Distances run outward from the wrist's middle plane, along the pivot axis.

- Job: the free-side pivot of a robot wrist that swings 130° each way. A drive shaft runs through it.
- Swinging housing: face at 41 mm; bore of 56 mm, 20 mm deep, with a coned mouth; four M5 threads on a 67 mm circle. Fluid grease behind it must not leak out.
- Support bearing in the fixed fork: 80 x 100 x 10 mm, from 47 to 57 mm. Its inner ring is 87 mm across outside.
- Drive shaft: ball bearings 12 x 28 x 8 mm at 24 to 32 and 61 to 69 mm, with a shaft seal 15 x 24 x 7 mm between them. A gear fills the space inside 24 mm.
- A drive belt that stays with the fork crosses the outer end, its near edge at 73 mm.
- Radial load: up to 1 kN, with a 16 kg tool.
- 100 a year.

Two bearings inside, one outside and a pilot all have to share one axis, so this is a single piece turned from C45 steel.

The pilot is 55.96 mm across and enters the 56 mm bore. Its groove, 52.8 mm at the bottom, squeezes an O-ring of 2 mm cord by a fifth and keeps the grease in. The bore's cone leads the ring in.

The support bearing presses onto 80.01 mm and stops at a shoulder of 86 mm, which touches only the inner ring. Inside, each end has a bearing seat 8 mm long. The 24 mm bore between them holds the shaft seal and gives both bearings a shoulder.

The screws lie on the 67 mm circle, between the pilot and the 80 mm seat. As the wrist swings, their heads pass under the belt. On the end face they would reach 74 mm and rub, so they are sunk 6 mm and stay 1 mm below it.

The model, in build123d:

```python
"""Trunnion."""

import math
from collections import namedtuple
from build123d import *

LEAD = 0.5  # lead-in chamfer
RAMP, RAMP_L = 1.8, 2.5  # 20 degree lead-in of a bore that an O-ring enters: on its diameter, and its length
GLAND_W = 2.65
GLAND_SUNK = 3.2
SLIP, SNUG = 0.04, 0.01  # off a spigot; for a bearing's press fit, added to an outside seat and taken off a bore
PITCH = {3: 0.5, 4: 0.7, 5: 0.8, 6: 1, 8: 1.25, 10: 1.5, 12: 1.75, 16: 2}
CLEAR = {3: 3.4, 4: 4.5, 5: 5.5, 6: 6.6, 8: 9, 10: 11, 12: 13.5, 16: 17.5}
TAP_DRILL = {3: 2.5, 4: 3.3, 5: 4.2, 6: 5, 8: 6.8, 10: 8.5, 12: 10.2, 16: 14}
WAYS = {"+X": (1, 0, 0), "-X": (-1, 0, 0), "+Y": (0, 1, 0), "-Y": (0, -1, 0), "+Z": (0, 0, 1), "-Z": (0, 0, -1)}


def spot(way, x=0, y=0, z=0, across=None):
    """A work plane at a point, looking out along way."""
    return Plane((x, y, z), WAYS[across or ("+Y" if "X" in way else "+X")], WAYS[way])


def beside(on, u, v, w=0):
    return Plane(on.from_local_coords((u, v, w)), on.x_dir, on.z_dir)


def polar(r, angle):
    return r * math.cos(math.radians(angle)), r * math.sin(math.radians(angle))


def ring(on, pcd, n):
    """Places on a bolt circle: n evenly spaced from half a step off x, or n a list of angles."""
    angles = [(k + 0.5) * 360 / n for k in range(n)] if isinstance(n, int) else n
    return [beside(on, *polar(pcd / 2, a)) for a in angles]


def outline(points, r=0, on=Plane.XY):
    """A polygon with its corners rounded."""
    face = Face(Wire.make_polygon([(*p, 0) for p in points]))
    return on * (face.fillet_2d(r, face.vertices()) if r else face)


def hull(circles, on=Plane.XY):
    """The band round circles (u, v, r) that are listed anticlockwise; one of negative radius presses on it from outside."""
    if len(circles) == 1:
        return beside(on, *circles[0][:2]) * Face(Wire.make_circle(circles[0][2]))
    pairs = list(zip(circles, circles[1:] + circles[:1]))
    normals = [math.atan2(b[1] - a[1], b[0] - a[0]) - math.acos((a[2] - b[2]) / math.dist(a[:2], b[:2])) for a, b in pairs]
    at = lambda c, t: (c[0] + c[2] * math.cos(t), c[1] + c[2] * math.sin(t))
    edges = []
    for (a, b), t, following in zip(pairs, normals, normals[1:] + normals[:1]):
        middle = t + (following - t) % math.tau / 2 - math.pi * (b[2] < 0)
        edges += [Edge.make_line(at(a, t), at(b, t)), Edge.make_three_point_arc(at(b, t), at(b, middle), at(b, following))]
    return on * Face(Wire(edges))


def block(x0, x1, y0, y1, z0, z1):
    return Solid.make_box(x1 - x0, y1 - y0, z1 - z0, Plane((x0, y0, z0)))


def rod(d, w0, w1, on=Plane.XY):
    return Solid.make_cylinder(d / 2, w1 - w0, on.offset(w0))


def prism(face, way):
    return Solid.extrude(face, way)


def half_section(points):
    """The section of a round piece, from points (diameter, z) or (diameter, z, fillet radius)."""
    face = Face(Wire.make_polygon([(d / 2, 0, z) for d, z, *_ in dict.fromkeys(points)]))
    for d, z, r in (p for p in points if len(p) == 3):
        face = face.fillet_2d(r, [face.vertices().sort_by_distance((d / 2, 0, z))[0]])
    return face


def barrel(points, on=Plane.XY):
    """A solid of revolution about on's normal through (diameter, height); its ends are closed."""
    return on * Solid.revolve(half_section([(0, points[0][1]), *points, (0, points[-1][1])]), 360, Axis.Z)


def hexagon(flats, on=Plane.XY):
    return outline([polar(flats / math.sqrt(3), 60 * k) for k in range(6)], 0, on)


Profile = namedtuple("Profile", "outside inside threads", defaults=(None, ()))  # threads: (d, pitch, z0, z1, male)


def steps(z, *lengths, edge=LEAD, bore=False):
    """Points (diameter, z) from z through (diameter, up to z) or cones (diameter, up to z, diameter there), edges broken."""
    points = []
    for d, end, *cone in lengths:
        points += [(d, z), (cone[0] if cone else d, end)]
        z = end
    points = list(dict.fromkeys(points))
    side = -1 if bore else 1
    around = [(points[0][0] - side * 9, points[0][1]), *points, (points[-1][0] - side * 9, points[-1][1])]
    broken = []
    for before, (d, z), after in zip(around, points, around[2:]):
        if edge and d and before[1] == z and after[0] == d and side * (d - before[0]) > 3 * edge:
            broken += [(d - 2 * side * edge, z), (d, z + edge)]
        elif edge and d and after[1] == z and before[0] == d and side * (d - after[0]) > 3 * edge:
            broken += [(d, z - edge), (d - 2 * side * edge, z)]
        else:
            broken.append((d, z))
    return broken


def bores(z, *lengths, edge=LEAD):
    return steps(z, *lengths, edge=edge, bore=True)


def gland(d, z):
    """The steps of a spigot for a bore of d, up to and through the groove of an O-ring at z."""
    return (d - SLIP, z - GLAND_W / 2), (d - GLAND_SUNK, z + GLAND_W / 2)


def section_of(profile):
    inside = profile.inside or [(0, profile.outside[0][1]), (0, profile.outside[-1][1])]
    while len(inside) > 2 and inside[0][0] == inside[1][0] == 0 and inside[2][0] == 0:
        inside = inside[:1] + inside[2:]
    return half_section(profile.outside + inside[::-1])


Cut = namedtuple("Cut", "kind name spots d depth above hollow pitch", defaults=(0, 0, 0))


def sinks(name, spots, d, above):
    """Counterbores and spot faces, down to the spots."""
    return Cut("sink", name, spots, d, 0, above)


def holes(name, spots, d, depth, above=0):
    return Cut("hole", name, spots, d, depth, above)


def tap_drill(cut):
    return TAP_DRILL[cut.d] if PITCH.get(cut.d) == cut.pitch else cut.d - cut.pitch


def anticlockwise(points):
    area = sum(a[0] * b[1] - a[1] * b[0] for a, b in zip(points, points[1:] + points[:1]))
    return points[::-1] if area < -1e-6 else points


def corners_of(cut):
    """A pocket's corners in its own plane."""
    return anticlockwise([tuple(cut.spots[0].to_local_coords(s.origin))[:2] for s in cut.spots])


def cutters(cut):
    """What a feature takes away."""
    on, d, depth, above = cut.spots[0], cut.d, cut.depth, cut.above
    if cut.kind == "pocket":
        return [prism(hull([(*c, d / 2) for c in corners_of(cut)], on.offset(-depth)), on.z_dir * (depth + above))]
    if cut.kind == "keyway":
        return [on * block(0, cut.hollow, -d / 2, d / 2, -depth, 0)]
    if cut.kind == "socket":
        return [prism(hexagon(d, on), on.z_dir * -depth)]
    if cut.kind == "flats":
        return [rod(cut.hollow, -depth, 0, on) - prism(hexagon(d, on), on.z_dir * -depth)]
    if cut.kind in ("seat", "lead-in"):
        shape = [(d, -depth), (d, -LEAD), (d + 2 * LEAD, 0), (d + 2 * LEAD, above)]
    elif cut.kind == "ring seat":
        shape = [(d, -depth), (d, -RAMP_L), (d + RAMP, 0), (d + RAMP, above)]
    elif cut.kind == "notch":
        shape = [(0, -depth - 0.3 * d), (d, -depth), (d, (d - cut.hollow) / 2), (cut.hollow, 0), (cut.hollow, above)]
    elif cut.kind == "ream":
        shape = [(0, -depth - 0.3 * d), (d, -depth), (d, above)]
    elif cut.kind == "tap":
        core, end = tap_drill(cut), -depth - 2 * cut.pitch
        shape = [(0, end - 0.3 * core), (core, end), (core, -depth), (d, -depth), (d, above)]
    else:
        shape = [(d, -depth), (d, above)]
    return [barrel(shape, s) for s in cut.spots]


def machine(cuts):
    """Cuts the features from the piece that is being built."""
    drilled = [c for c in cuts if c.kind in ("hole", "ream", "tap", "through tap", "notch")]
    for batch in ([c for c in cuts if c not in drilled and c.kind != "edge"], drilled):
        if batch:
            add([tool for cut in batch for tool in cutters(cut)], mode=Mode.SUBTRACT)
    for cut in (c for c in cuts if c.kind == "edge"):
        chamfer(faces().sort_by(cut.spots[0].location.z_axis)[-1].outer_wire().edges(), cut.depth)


Mitre = namedtuple("Mitre", "teeth front web back hub")
SMALL_MITRE = Mitre(16, 12, 20, 24, 17)
CHEEK_OUT = 69
SWING_HALF = 41
SUPPORT_SEAT = 47
TRUNNION_PILOT = 56
TRUNNION_PCD = 67
TRUNNION_RING = SWING_HALF - 6


def two_bearing_bore(g):
    return bores(g.back, (28 - SNUG, g.back + 8), (24, CHEEK_OUT - 8), (28 - SNUG, CHEEK_OUT))


TRUNNION = Profile(steps(SMALL_MITRE.back, *gland(TRUNNION_PILOT, TRUNNION_RING), (TRUNNION_PILOT - SLIP, SWING_HALF),
                         (80 + SNUG, SUPPORT_SEAT + 10), (86, CHEEK_OUT)), two_bearing_bore(SMALL_MITRE))
TRUNNION_SCREWS = ring(spot("+Z", z=CHEEK_OUT - 6), TRUNNION_PCD, 4)
TRUNNION_CUTS = [sinks("screw heads", TRUNNION_SCREWS, 10, 6), holes("screws", TRUNNION_SCREWS, CLEAR[5], CHEEK_OUT - 6 - SWING_HALF)]
profile = TRUNNION
cuts = TRUNNION_CUTS

with BuildPart() as piece:
    revolve(section_of(profile), Axis.Z)
    machine(cuts)

result = piece.part
```
